The lift of a scanner climbs a steel column on two profile rails. The rails need a straight seat on the column's front face.

- Datum: the column's centre line. The column is 150 mm wide with 16 mm corner radii.
- Rails: 3,000 mm long, 23 mm wide, centred at ±45 mm, with M6 screws every 60 mm, the first 30 mm from the end. Each rail must be held to a side datum.
- Two trip blocks, 20 mm wide, sit on the centre line at 275 and 2,890 mm from the rails' lower end, each on two M5 screws 36 mm apart.
- The mill reaches 1.8 m in one setting.
- The probe must stay within 0.3 mm of a plane over the travel.
- About 0.5 kN per runner. Five columns a year.

A 3 m seat is longer than the mill's reach, so I split it into two lengths of 1,500 mm. Each is S235 flat bar, sawn and welded to the column, and only then milled, ground and tapped. Finished beforehand, it would lose its straightness in the welding. Each length is milled in its own setting; both are then ground as one, face and shoulders, so that the rails cross the joint without a step.

It is 120 mm wide and 15 mm thick. The rails measure 113 mm over their outer edges, so both lie fully on it. Two shoulders rise 4 mm above the face, each against the inner side of a rail. They are cut with the face, which makes the rails parallel without a gauge. The 44 mm lane between them takes the trip blocks.

Each length has 25 M6 threads per rail. It also has the M5 holes for both trip blocks, though it uses only one pair, so upper and lower lengths are the same piece.

CAD program (CadQuery, mm):

```python
"""Tower seat."""

import cadquery as cq


def row_of(count, pitch, start=None):
    """Evenly spaced values, centred on zero unless the first is given."""
    return [(-(count - 1) * pitch / 2 if start is None else start) + k * pitch for k in range(count)]


def grid(xs, ys):
    return [(x, y) for x in xs for y in ys]


DOG_HOLES = grid([0], row_of(2, 36))
RAIL = (23, 22)
RAIL_PITCH = 60
SHOULDER_H = 4
TOWER_SEAT = (120, 15)
Y_RAIL_L = 3000
Y_GAUGE = 90
Y_DOGS = (275, 2890)


def rail_holes(length):
    return row_of(length // RAIL_PITCH, RAIL_PITCH, RAIL_PITCH / 2)


TOWER_SHOULDERS = [((RAIL[0] - Y_GAUGE) / 2, -22), (22, (Y_GAUGE - RAIL[0]) / 2)]


def rail_seat(size, length, shoulders, m6, m5=()):
    """A machined flat with datum shoulders, tapped for rails and trip blocks.

    x = 0 is the column's centre line, y runs up the column from the lower end of this length, and z = 0 lies on the column's face.
    """
    top = size[1] + SHOULDER_H
    part = cq.Workplane("XY").box(size[0], length, size[1], centered=(True, False, False))
    for x0, x1 in shoulders:
        part = part.union(
            cq.Workplane("XY", origin=(x0, 0, 0)).box(x1 - x0, length, top, centered=False)
        )
    part = part.copyWorkplane(cq.Workplane("XY", origin=(0, 0, top))).pushPoints(m6).hole(6)
    if m5:
        part = part.pushPoints(m5).hole(5)
    return part


length = Y_RAIL_L // 2

result = rail_seat(
    TOWER_SEAT,
    length,
    TOWER_SHOULDERS,
    grid(row_of(2, Y_GAUGE), rail_holes(length)),
    [(0, at % length + y) for at in Y_DOGS for _, y in DOG_HOLES],
)
```
